On the flank of a linear axis runs a small carriage, and a 35 mm wide steel strip that seals the beam passes through it. A cover is wanted for each carriage end, 300 a year, that hides the lifted strip from chips and carries the one roller that lays it back. Heights count from the beam's face and distances from the carriage's end: the strip comes out at height 5.5 and lands at 22.5; the roller is 7 in diameter and 24 long, on a 3 mm pin, 32 long, at distance 20 and height 4.5. The carriage's end is 60 wide and 18 high, with M3 threads at height 6, 23.5 to each side of the middle, and 45 mm are free in front of it.

The roller decides the length. Its bay ends at 24 mm, and a 2 mm front wall makes the cap 26 long. It is 57 wide and 13 high, inside the carriage's outline, with sloping flanks and a bevelled front edge.

I mill it from black acetal plate, with all pockets cut from the open underside. The tunnel is 37 wide, 1 mm more than the strip on each side, and 8.5 high, which leaves a roof of 4.5 mm.

The pin is pushed up into an open slot, 0.08 mm tight, and strip tension holds it against the slot's floor in use.

Beside the nose, the cap is cut back to 20 mm. The two M3 screws seat there and are reached straight from the end. At 25 mm long, they bite 5 mm into the carriage.

CAD program (CadQuery, mm):

```python
"""Side cap."""

import cadquery as cq

CLEAR = {3: 3.4, 4: 4.5, 5: 5.5, 6: 6.6}
PAST = 10

ROLLER_D = 7
ROLLER_L = 24
PIN_D = 3
ROLLER_Z, ROLLER_ROOM = 4.5, 0.5
PIN_GRIP, LUG_LIFT, LUG_BACK, CAP_CORNER_R = 0.08, 3, 5, 1.6
CHANNEL_BESIDE = 1

STRIP_W, LIFT, ROLLERS, ROLLER_X, PIN_L = 35, 5.5, 1, 20, 32
TABLE_GAP = 1
CAP_GAP = TABLE_GAP
SIDE_CAP_L, SIDE_CAP_W, SIDE_CAP_H, SIDE_CAP_BEVEL, SIDE_CAP_FLANK = 26, 57, 13, 4, 8
SIDE_NOTCH_X, SIDE_NOTCH_Y = 20, 19
SIDE_CAP_SCREW_Y, SIDE_CAP_SCREW_Z = 23.5, 6


def symmetric(half):
    return half + [(-u, v) for u, v in reversed(half)]


def pocket(x0, x1, half, height):
    """A room with rounded corners, up from z = 0."""
    return (
        cq.Workplane("XY")
        .center((x0 + x1) / 2, 0)
        .rect(x1 - x0, 2 * half)
        .extrude(height)
        .edges("|Z")
        .fillet(CAP_CORNER_R)
    )


def cap_pockets():
    """The rooms under a cap: strip tunnel, relief under the pin's lugs, roller bay."""
    half, lugs, bay = STRIP_W / 2 + CHANNEL_BESIDE, ROLLER_X - LUG_BACK, ROLLER_D / 2 + ROLLER_ROOM
    front, roof = ROLLER_X + bay, max(LIFT + 1, ROLLER_Z + bay)
    return [
        pocket(-PAST / 2, lugs, half, roof),
        pocket(lugs - PAST / 2, ROLLER_X + PIN_D, half, LUG_LIFT),
        pocket(lugs - PAST / 2, front, ROLLERS * ROLLER_L / 2 + ROLLER_ROOM, roof),
    ]


def hollow_cap(cap):
    """The taut strip holds the pin on the floor of its slot with about 20 N; the slot's grip only keeps it while the cap is off."""
    for room in cap_pockets():
        cap = cap.cut(room)
    pin_w = PIN_D - PIN_GRIP
    pin_slot = (
        cq.Workplane("XY")
        .center(ROLLER_X, 0)
        .slot2D(PIN_L + pin_w, pin_w, 90)
        .extrude(ROLLER_Z + PIN_D / 2)
    )
    return cap.cut(pin_slot)


SIDE_CAP_PLAN = [(x, y) for y, x in symmetric([(SIDE_CAP_W / 2, 0), (SIDE_CAP_W / 2, SIDE_NOTCH_X),
                                               (SIDE_NOTCH_Y, SIDE_NOTCH_X), (SIDE_NOTCH_Y, SIDE_CAP_L)])]

part = (
    cq.Workplane("XY", origin=(0, 0, CAP_GAP))
    .polyline(SIDE_CAP_PLAN)
    .close()
    .extrude(SIDE_CAP_H - CAP_GAP)
    .edges("|Z")
    .edges(cq.selectors.BoxSelector((SIDE_NOTCH_X - 1, -SIDE_NOTCH_Y - 1, 0),
                                    (SIDE_NOTCH_X + 1, SIDE_NOTCH_Y + 1, SIDE_CAP_H)))
    .fillet(CAP_CORNER_R)
    .faces(">X")
    .edges(">Z")
    .chamfer(SIDE_CAP_BEVEL)
)

section = symmetric([(SIDE_CAP_W / 2, 0), (SIDE_CAP_W / 2, SIDE_CAP_H - SIDE_CAP_FLANK), (SIDE_CAP_W / 2 - SIDE_CAP_FLANK, SIDE_CAP_H)])
part = part.intersect(cq.Workplane("YZ").polyline(section).close().extrude(SIDE_CAP_L))

part = hollow_cap(part)

# cap screws
screws = (
    cq.Workplane("YZ")
    .pushPoints([(-SIDE_CAP_SCREW_Y, SIDE_CAP_SCREW_Z), (SIDE_CAP_SCREW_Y, SIDE_CAP_SCREW_Z)])
    .circle(CLEAR[3] / 2)
    .extrude(SIDE_NOTCH_X + 1)
)

result = part.cut(screws)
```
